- A polished silica flat, 280 mm across and 5.95 kg, stands upright in a metal cell. Three of these pads, 120° apart, are all that its front face touches.
- Datum: the flat's axis and its front face.
- The cell's shoulder lies 1.0 mm in front of that face, and begins at a radius of 134 mm, where the light's aperture ends.
- The flat's face ends at a radius of 139 mm, in a chamfer.
- Behind the glass, opposite each pad, a rubber pad pushes with about 100 N.
- The pad must not scratch the glass, bend it, or let it creep forward.
- 21 °C, dry, closed in.
- 36 a year.

The pad sets where the glass stands, so it must be softer than silica and yet far stiffer than rubber. PET sheet is both, and a laser cuts it to shape with no tool.

It is an arc from 134.5 to 138.5 mm in radius, which keeps 0.5 mm clear of the aperture and of the chamfer. It spans 10°, so each pad acts nearly as a point, and three points cannot twist the flat. The rubber pad lies straight behind it, so the squeeze passes through the glass without bending it.

Its area is 95 mm². At 100 N the pressure is about 1 MPa, and the 1 mm thickness gives by some 0.4 µm, small and equal at all three. It is glued to the shoulder, so it stays in place when the glass is taken out.

CAD program (build123d, mm):

```python
"""Seat pad."""

import math
from functools import cache
from build123d import *

X, Y, Z = Vector(1, 0, 0), Vector(0, 1, 0), Vector(0, 0, 1)


def polar(r, degrees, a=0, b=0):
    return a + r * math.cos(math.radians(degrees)), b + r * math.sin(math.radians(degrees))


def facing(point, way):
    return Plane(Vector(point), z_dir=way).location


def outline(*points):
    """A closed outline through (a, b) or (a, b, corner radius)."""
    nodes = []
    for k, p in enumerate(points):
        here = Vector(*p[:2])
        if len(p) < 3 or not p[2]:
            nodes.append([here])
            continue
        back, on = ((Vector(*q[:2]) - here).normalized() for q in (points[k - 1], points[(k + 1) % len(points)]))
        half = math.acos(back.dot(on)) / 2
        reach, sag = p[2] / math.tan(half), p[2] / math.sin(half) - p[2]
        nodes.append([here + back * reach, here + (back + on).normalized() * sag, here + on * reach])
    with BuildSketch() as sketch:
        with BuildLine():
            for node, after in zip(nodes, nodes[1:] + nodes[:1]):
                if len(node) == 3:
                    ThreePointArc(*node)
                if (node[-1] - after[0]).length > 1e-6:
                    Line(node[-1], after[0])
        make_face()
    return sketch.sketch


def across(axis, at):
    """The plane square to an axis; its sketch axes are y z, x z or x y."""
    return Plane.YZ.offset(at) if axis == X else Plane.XZ.offset(-at) if axis == Y else Plane.XY.offset(at)


def prism(sketch, axis, start, end, mode=Mode.ADD):
    extrude(across(axis, min(start, end)) * sketch, amount=abs(end - start), dir=axis, mode=mode)


def turned(profile, points=((0, 0, 0),), way=Z, mode=Mode.ADD):
    """Revolves a (radius, height) profile about way, at each point."""
    solid = Solid.revolve((Plane.XZ * outline(*profile)).faces()[0], 360, Axis.Z)
    add([solid.moved(facing(p, way)) for p in points], mode=mode)


def ring(bore, d, z0, z1):
    return [(bore / 2, z0), (d / 2, z0), (d / 2, z1), (bore / 2, z1)]


GLASS_D = 280
PAD_R = (134.5, 138.5)
PAD_ANGLE = 10
SEAT_PAD = 1


def glass_pad(thick):
    """An arc against the flat's face, near its lowest point. The flat's axis is y; y = 0 is the cell's shoulder, and the flat's front face lies at y = thick."""
    with BuildPart() as pad:
        turned(ring(2 * PAD_R[0], 2 * PAD_R[1], 0, thick), way=Y)
        prism(outline((0, 0), polar(GLASS_D, 270 - PAD_ANGLE / 2), polar(GLASS_D, 270 + PAD_ANGLE / 2)), Y, 0, thick, Mode.INTERSECT)
    return pad.part


@cache
def make_seat_pad():
    return glass_pad(SEAT_PAD)


result = make_seat_pad()
```
